Design the left-hand camera bracket of a small racing quadcopter, 1,500 a year. It slides over an upright post, 3.6 mm across its knurl, between two plates 22 mm apart that can clamp it. Measured from the foot of the post's axis, the camera's flat side lies 2.5 mm inboard, and its tilt pivot is 6.8 mm forward and 13 mm up. The pivot is a thread 2.5 mm deep for an M2 x 4 screw with a 3.5 mm head, and friction there must hold any set angle through crashes. Propeller tips sweep a 32.1 mm radius about an upright axis 26.5 mm outboard and 28.8 mm forward, 12.3 mm above the lower plate, and mustn't touch. Nor may the circuit boards, whose edges stand 3 mm behind the post's axis. The workshop can't print rubbery filament.

The bracket is a sleeve on the post with a flat ear against the camera. It is 22 mm long, like the gap. The metal post sets that gap, so the plates clamp the sleeve only if it prints no shorter. What surely stops it turning is the camera, screwed flat between this ear and that of the right-hand bracket on its own post. The 3.8 mm bore slides over the knurl with 0.2 mm of play, since rigid PETG won't stretch over it.

The ear is 2 mm thick, which leaves 2 mm of the screw in the camera's thread. Tightening the screw squeezes the ear against the camera and holds the angle.

The propeller shapes the front edge. Left square, the ear's outer corner would stand 32.3 mm from the rotor axis, only 0.2 mm outside the swept circle, which the sleeve's play and a blade stretched by its own spin could use up. I keep a 0.6 mm land at the camera face and bevel the rest steeply, which moves the edge out to 33.4 mm and leaves about 1.3 mm.

It prints on its camera face, so the layers run unbroken from sleeve to ear. The sleeve wall is 0.9 mm, thinning to 0.6 mm where that flat face cuts it. Its back clears the circuit boards by 0.2 mm, or 0.1 mm with the play taken up, so the wall can't grow thicker there. A print or a board's edge easily strays by that 0.1 mm, so as drawn the two may touch. The back must get a flat 0.3 mm deep, which leaves 0.6 mm of wall there and a gap of 0.4 mm with the play taken up.

The model, in build123d:

```python
"""Left cheek."""

from math import radians, tan
from build123d import *

UP = (Align.CENTER, Align.CENTER, Align.MIN)
M2_CLEAR = 2.2
FRAME_Z, FRAME_T = 2, 2
POST_D, POST_L = 3.5, 22
POST_KNURL = 0.1  # its depth; the crests stand as much over the diameter
DECK_Z = FRAME_Z + FRAME_T
FRONT_POST = (9.5, -12.7)
CAMERA_AT = (0, -19.5, 17)
CAMERA_W = 14
CHEEK_R, CHEEK_BLEND, CHEEK_L = 2.8, 3, POST_L  # fills the gap between the plates
CHEEK_BORE, CHEEK_LEAD_IN = POST_D + POST_KNURL + 0.2, 0.2  # slides over the knurl, where a soft sleeve would stretch
EAR_T, EAR_LAND, EAR_BEVEL = 2, 0.6, 56
EAR = [(0, 0, 0), (0, CHEEK_L, 0), (-11.3, CHEEK_L, 7), (-11.1, 9, 14), (-6.8, 0, 2.5)]


def rounded(corners):
    """A face through corners (x, y, radius), each rounded by its radius."""
    points, turns = [Vector(x, y) for x, y, _ in corners], []
    for k, (_, _, radius) in enumerate(corners):
        back, ahead = ((points[(k + step) % len(points)] - points[k]).normalized() for step in (-1, 1))
        reach = radius / tan(radians(back.get_angle(ahead)) / 2)
        turns.append((points[k] + back * reach, points[k] + ahead * reach, -back))
    with BuildSketch() as face:
        with BuildLine():
            for (start, end, heading), following in zip(turns, turns[1:] + turns[:1]):
                if start != end:
                    TangentArc(start, end, tangent=heading)
                Line(end, following[0])
        make_face()
    return face.sketch


side = 1

inner = CAMERA_W / 2 - FRONT_POST[0]
with BuildPart() as cheek:
    with BuildSketch() as plan:
        Circle(CHEEK_R)
        with Locations((inner, 0)):
            Rectangle(EAR_T, CHEEK_R + CHEEK_BLEND, align=(Align.MIN, Align.MAX))
        fillet(plan.vertices().sort_by_distance((inner + EAR_T, -CHEEK_R))[0], CHEEK_BLEND)
    extrude(amount=CHEEK_L)
    extrude(Plane.YZ.offset(inner) * rounded(EAR), EAR_LAND, dir=(1, 0, 0))
    extrude(Plane.YZ.offset(inner + EAR_LAND) * rounded(EAR), EAR_T - EAR_LAND, taper=EAR_BEVEL)
    split(bisect_by=Plane.YZ.offset(inner))
    Hole(CHEEK_BORE / 2)
    Cone(CHEEK_BORE / 2 + CHEEK_LEAD_IN, CHEEK_BORE / 2, CHEEK_LEAD_IN, align=UP, mode=Mode.SUBTRACT)
    with Locations(Location((0, CAMERA_AT[1] - FRONT_POST[1], CAMERA_AT[2] - DECK_Z), (0, 90, 0))):
        Hole(M2_CLEAR / 2)
    if side < 0:
        mirror(about=Plane.YZ, mode=Mode.REPLACE)

result = cheek.part
```
